Cables rise through the middle of a robot's greased waist gearbox. A fixed tube has to keep the grease away from them.

Heights are on the turning axis, above the floor of the recess in the base's deck.
- The deck has an 80 mm opening for the cables. Round it are a recess 130 mm across and 3 mm deep, a step 97 mm across and 2.4 mm below the recess's floor for a 90 x 3 mm O-ring, and four M6 threads on a 112 mm circle.
- From 24 to 171 mm a gear with a 96 mm bore spins round the tube.
- From 173 to 185 mm a 90 x 110 x 12 mm lip seal turns on it, at up to 125°/s. At assembly the seal comes down over the tube's end, unseen.
- The cable bundle is 40 mm thick and twists inside.
- 400 a year.

The seal sets the outside at 90 mm and the deck's opening sets the bore at 80 mm. The 5 mm wall between is ample for a tube that carries no load, and the spinning gear clears it by 3 mm.

It is turned from thick-walled C45 tube, so flange and seal land share one axis and there is no weld to leak. Plain C45 is too soft for the lip to run on, so the land is induction-hardened to at least 45 HRC and then ground. The tube is blackened last.

The flange is 129.94 mm across and 8 mm thick. It centres in the recess and takes four M6 screws. An 89 mm collar, 2 mm long, reaches below it and forms the inner wall of the O-ring's groove.

The tube ends 195 mm above the recess's floor, 10 mm past the seal. Its top edge tapers by 2.4 mm over 4.8 mm, so the lip spreads instead of folding when it comes down blind.

The model, in build123d:

```python
"""Cable tube."""

import math
from collections import namedtuple
from build123d import *

LEAD = 0.6                      # lead-in chamfers
RING_LEAD, RING_SLOPE = 3, math.tan(math.radians(30))
PILOT_PLAY = 0.06               # off every spigot
DOWEL_FLOAT = 0.5               # each way, in the slot of a dowel that only clocks its piece
CLEAR = {3: 3.4, 4: 4.5, 5: 5.5, 6: 6.6, 8: 9, 10: 11, 12: 13.5, 16: 17.5, 20: 22}
UP = (0, 0, 1)


def spread(count, first=0):
    return [first + 360 * k / count for k in range(count)]


def polar(r, angle, about=(0, 0)):
    return about[0] + r * math.cos(math.radians(angle)), about[1] + r * math.sin(math.radians(angle))


def circle(pcd, angles, about=(0, 0)):
    return [polar(pcd / 2, a, about) for a in angles]


CORD = 3
GROOVE_W = 4
Ring = namedtuple("Ring", "bore od width")
TUBE_SEAL = Ring(90, 110, 12)
Seat = namedtuple("Seat", "at way d depth cored fit sealed", defaults=(0, False, False))   # milled round; cored: the opening that is there before; sealed: an O-ring slides in
Flat = namedtuple("Flat", "at way along length width depth")                # faced strip
Slit = namedtuple("Slit", "at way inward length width depth")               # sawn inward from `at`, square to `way`
Slot = namedtuple("Slot", "at way along d depth")                           # milled for a dowel; `along` points to the round fit that it pairs with
Drilled = namedtuple("Drilled", "at way d depth tap thread ream pitch", defaults=(0, 0, False, None))
Turned = namedtuple("Turned", "start outside inside land", defaults=((), None))     # (diameter, length) steps along Z; land: the step that a lip seal slides on to from +Z


def spun(points):
    """The solid that an outline of (r, z) points gives about Z."""
    return Solid.revolve(Face(Wire.make_polygon([(r, 0, z) for r, z in points])), 360, Axis.Z)


def cutter(f):
    if isinstance(f, Flat):
        return Plane(f.at, f.along, f.way).location * Pos(-f.length / 2, -f.width / 2, -1) * Solid.make_box(f.length, f.width, f.depth + 1)
    if isinstance(f, Slit):
        return Plane(f.at, f.inward, f.way).location * Pos(-1, -f.length / 2 - 1, -f.width / 2) * Solid.make_box(f.depth + 1, f.length + 2, f.width)
    r = f.d / 2
    if isinstance(f, Slot):
        return prism([(x, 0, r) for x in (-DOWEL_FLOAT, DOWEL_FLOAT)], -0.5, f.depth, on=Plane(f.at, f.along, f.way))
    if isinstance(f, Seat):
        wide, deep = (RING_LEAD * RING_SLOPE, RING_LEAD) if f.sealed else (LEAD, LEAD)
        points = [*([(r + wide, -0.5), (r + wide, 0), (r, deep)] if f.fit else [(r, -0.5)]), (r, f.depth), (0, f.depth)]
    else:
        mouth = [(f.tap / 2, -0.5), (f.tap / 2, f.thread), (r, f.thread)] if f.tap else [(r, -0.5)]
        points = [*mouth, (r, f.depth - 0.15 * f.ream), (0, f.depth - 0.15 * f.ream + 0.3 * f.d)]
    return Plane(f.at, z_dir=f.way).location * spun([(0, -0.5), *points])


def machine(features):
    """Cuts faces and seats one by one, then all holes, from the part being built."""
    large = [f for f in features if isinstance(f, (Flat, Slit)) or f.d > 26]
    for f in large:
        add(cutter(f), mode=Mode.SUBTRACT)
    for kind in (Seat, Slot, Drilled):
        if small := [cutter(f) for f in features if isinstance(f, kind) and f not in large]:
            add(small, mode=Mode.SUBTRACT)


def outline(discs, inset=0.0, z=0.0):
    """The anticlockwise belt round circles (x, y, r); a negative r is a hollow curve."""
    discs = [(x, y, r - inset) for x, y, r in discs]
    if len(discs) == 1:
        return Wire.make_circle(discs[0][2], Plane((*discs[0][:2], z)))
    pairs = list(zip(discs, discs[1:] + discs[:1]))
    normals = [math.degrees(math.atan2(b[1] - a[1], b[0] - a[0]) - math.acos((a[2] - b[2]) / math.dist(a[:2], b[:2]))) for a, b in pairs]
    on = lambda disc, angle: (*polar(disc[2], angle, disc), z)
    edges = []
    for k, (a, b) in enumerate(pairs):
        sweep = (normals[k] - normals[k - 1]) % 360 - 360 * (a[2] < 0)
        edges += [Edge.make_three_point_arc(on(a, normals[k - 1]), on(a, normals[k - 1] + sweep / 2), on(a, normals[k])),
                  Edge.make_line(on(a, normals[k]), on(b, normals[k]))]
    return Wire(edges)


def lofted(discs, levels, low=0, high=0, on=Plane.XY):
    """A loft through an outline at levels (z, inset), with its lower and upper edges rounded."""
    solid = Solid.make_loft([outline(discs, inset, z) for z, inset in levels], ruled=True)
    for radius, end in ((low, 0), (high, -1)):
        if radius:
            solid = solid.fillet(radius, solid.faces().sort_by(Axis.Z)[end].edges())
    return on.location * solid


def prism(discs, z0, z1, low=0, high=0, on=Plane.XY):
    return lofted(discs, [(z0, 0), (z1, 0)], low, high, on)


def contour(start, steps, inside=False, land=None):
    """(r, z) points of a stepped shaft or bore, with a chamfer on every standing edge."""
    way, points, z = (-1 if inside else 1), [], start
    for k, (d, length) in enumerate(steps):
        stands = lambda j: d > 0 and (not 0 <= j < len(steps) or way * (d - steps[j][0]) > 2 * LEAD)
        points += [(d / 2 - way * LEAD, z), (d / 2, z + LEAD)] if stands(k - 1) else [(d / 2, z)]
        z += length
        taper = round(math.sqrt(d) / 4, 1)      # lead-in of DIN 3760
        wide, long = (taper, 2 * taper) if k == land else (LEAD, LEAD)
        points += [(d / 2, z - long), (d / 2 - way * wide, z)] if stands(k + 1) else [(d / 2, z)]
    return points


TUBE_FLANGE_D, TUBE_BORE, TUBE_RING = 130, 80, 90
TUBE_SCREWS = circle(112, spread(4, 45))
CABLE_TUBE = Turned(-2, [(TUBE_RING + CORD - GROOVE_W, 2), (TUBE_FLANGE_D - PILOT_PLAY, 8), (TUBE_SEAL.bore, 187)], [(TUBE_BORE, 197)], land=2)
CABLE_TUBE_HOLES = [Drilled((*p, 0), UP, CLEAR[6], 9) for p in TUBE_SCREWS]
t = CABLE_TUBE
holes = CABLE_TUBE_HOLES

inside = t.inside or [(0, sum(length for _, length in t.outside))]
with BuildPart() as part:
    with BuildSketch(Plane.XZ):
        Polygon(*contour(t.start, t.outside, land=t.land), *contour(t.start, inside, True)[::-1], align=None)
    revolve(axis=Axis.Z)
    machine(holes)

result = part.part
```
